A slider in a toy gripper has to stay in its opening when a child's fingers push it forward, and this part holds one of its edges from the front. It sits on the shoulder of a key, whose centre is the datum: two sprung tongues, 2 mm thick and 6.2 mm over their outsides, come through it, and their barbs, 7 mm across, catch 2.1 mm above the shoulder and let go at about 25 N. The opening's edge is 3.9 mm inboard of the key, the slider's edge 4.65 mm, with 0.75 mm of sideways play, and the window for the fingers starts at 11.75 mm; the slider runs parallel to the tongues' 6.2 mm, and 40,000 guides are needed a year.

The barbs leave 2.1 mm, so a plate of 2 mm plywood clicks in with 0.1 mm of play. It is laser-cut, with a slot of 2 × 6.2 mm for the tongues. Each barb then laps 0.4 mm over an end of the slot.

The plate is 11.5 × 31 mm, and the long side follows the slider's travel to keep it from tipping. The slot is 2.5 mm off the middle, so the wide side reaches 8.25 mm inboard. That laps 3.6 mm over the slider, still 2.85 mm when the slider shifts away, and stays at least 2.75 mm clear of the finger window.

The part beyond the opening's edge is a 4.35 mm overhang that the slider pushes on. The face grain runs out along it, so two of the three plies resist the bending. Corners are rounded to 2 mm.

CAD program (CadQuery, mm):

```python
"""Front guide."""

import cadquery as cq

sheet = 2  # as gauged: sheets are graded into lots within 0.03, and every slit, slot and grip follows the lot's thickness
key_bite = 0.4
guide_width, guide_length, guide_radius = 11.5, 31, 2
key_offset = 2.5  # from the guide's middle
key_end = 7  # over the barbs
tenon_width = key_end - 2 * key_bite
slot_length = tenon_width

plate = (
    cq.Workplane("XY")
    .center(-key_offset, 0)
    .rect(guide_width, guide_length)
    .extrude(sheet)
    .edges("|Z")
    .fillet(guide_radius)
    .faces(">Z")
    .workplane(origin=(0, 0, 0))
    .rect(sheet, slot_length)
    .cutThruAll()
)

result = plate
```
